- One of two equal strips that form a screw track: shanks hang between them, heads slide on their top edges.
- Screws: M3 x 10, head 5.6. Spacers 6 mm across hold the strips 3.3 apart.
- Datum: the track's top, at its front end; x runs rearward.
- A slider's face stands at x -0.5, a turning disc's at x 270.5. The track throws 0.27 each way at 78 Hz and must touch neither.
- A carrier supports it from below, 22 under the top, from x 24.4 to 108.4.
- M3 screws cross both strips, 17 below the top, at x 38.5, 85.5, 197.5 and 257.5.
- The pair passes a wall slot 13.6 wide.
- No oil; steel screws slide on it all day. 800 a year.

Dry screws would soon groove soft steel, and a groove stops heads from sliding. The strip is therefore O1 tool steel, milled soft, hardened to 58 HRC and ground straight all over, since hardening bends a long thin bar.

It is 269.5 mm long. That leaves 0.5 mm to the slider and 1 mm to the disc, both more than the 0.27 mm throw. It is 4 mm thick, so the pair measures 11.3 mm and has 1.15 mm free at each side of the wall's slot. Each head rests on 1.15 mm of either strip.

The full 22 mm depth down to the carrier stiffens the rear end, which stands out 161 mm unsupported. Bare, it bends up and down at over 500 Hz, far above the 78 Hz drive. The depth also puts the spacers' upper side 14 mm down, 4 mm below the hanging screw tips.

Four plain 3.4 mm holes go straight through, so the same strip serves on both sides.

The part in OpenSCAD (millimetres):

```openscad
// Rail strip. x runs along the rail, y = 0 is its top edge.

$fn = 96;

eps = 0.01;

SIDES = [-1, 1];
CLEAR_M3 = 3.4;  // ISO 273 medium
WHEEL_Y = 374;
DISC_T = 3;
RAIL_Z = 186;
RAIL_Y = 100.5;
RAIL_H = 22;
RAIL_T = 4;
TAIL_GAP = 1;  // the wheel's flush disc closes rail and chutes at the rear; neither shank nor head enters this gap
RAIL_L = WHEEL_Y - DISC_T - TAIL_GAP - RAIL_Y;
RAIL_BOLT_Z = RAIL_Z - 17;
CARRIER_BOLT_Y = [139, 186];
CHUTE_L = 84;
CHUTE_HOLES = 60;
CHUTE_Y = RAIL_Y + RAIL_L - CHUTE_L / 2;
CHUTE_BOLT_Y = [for (s = SIDES) CHUTE_Y + s * CHUTE_HOLES / 2];


difference() {
    translate([0, -RAIL_H, 0])
        cube([RAIL_L, RAIL_H, RAIL_T]);

    for (y = concat(CARRIER_BOLT_Y, CHUTE_BOLT_Y))
        translate([y - RAIL_Y, RAIL_BOLT_Z - RAIL_Z, -eps])
            cylinder(d = CLEAR_M3, h = RAIL_T + 2 * eps);
}
```
